The lid of a small vacuum chamber swings on this hinge pin, through 120 degrees, some dozens of times a day. The pin passes through two steel cheeks, 2 mm thick, with outer faces 50 mm apart and reamed 6 mm holes. Between them the lid's arm turns on two composite bushes of 6 mm bore and 6 mm length, whose middles lie 18 mm to one side of the hinge's centre and 14.1 mm to the other. When someone pushes the open lid against its stop, the bushes load the pin with 0.95 kN, shared about equally. Brake springs also force the cheeks apart with 285 N; the pin has to tie them together through push-on clips for a 6 mm shaft, which grip 1 to 1.4 mm outside each cheek. Indoor air, no lubrication, 200 pins a year.

A plain 6 mm pin fits holes and bushes, so the question is strength. The farther bush stands 9.9 mm from the middle of its cheek, which carries about 440 N: 4.4 N m, or 210 MPa in a 5.96 mm pin, and the brake's pull adds 10. Soft 303 stainless yields at about 240. The margin is small, so the push is to be tested; 303 needs no plating and turns easily.

The clips alone might creep under 285 N. I cut a groove for each, 0.8 mm wide and 5.5 mm in diameter, with its outer wall 26.4 mm from the centre, where the clip bears. The groove's wall then carries about 70 MPa. Both grooves lie outside the cheeks, clear of the bending.

The pin is 60 mm long, which leaves 3.6 mm beyond each groove, and has 0.8 mm chamfers to lead it through the bushes. After turning it is ground centreless to 5.96 mm, for a smooth running fit.

CAD program (build123d, mm):

```python
"""Pivot pin. Its clips sit in grooves, and so tie the cheeks together against the brake's springs.
It stands on z = 0, along z; the hinge's centre is at z = 30."""

from build123d import *

PIN_D = 6
PIN_L = 60
PILLAR_W = 50
PIN_GROOVE = (5.5, 0.8)
CLIP_RISE = 1.4
UP = (Align.CENTER, Align.CENTER, Align.MIN)


def annulus(outside, bore, z=0):
    with BuildSketch(Plane.XY.offset(z)) as ring:
        Circle(outside / 2)
        Circle(bore / 2, mode=Mode.SUBTRACT)
    return ring.sketch


def about(size, middle=0):
    return middle - size / 2, middle + size / 2


def pin(diameter, length, edge):
    with BuildPart() as part:
        Cylinder(diameter / 2, length, align=UP)
        chamfer(part.edges().filter_by(GeomType.CIRCLE), edge)
    return part.part


PIN_GROOVES = about(PILLAR_W + 2 * CLIP_RISE - PIN_GROOVE[1], PIN_L / 2)

with BuildPart() as part:
    add(pin(PIN_D - 0.04, PIN_L, 0.8))
    for z in PIN_GROOVES:
        extrude(annulus(PIN_D, PIN_GROOVE[0], z), PIN_GROOVE[1] / 2, both=True, mode=Mode.SUBTRACT)

result = part.part
```
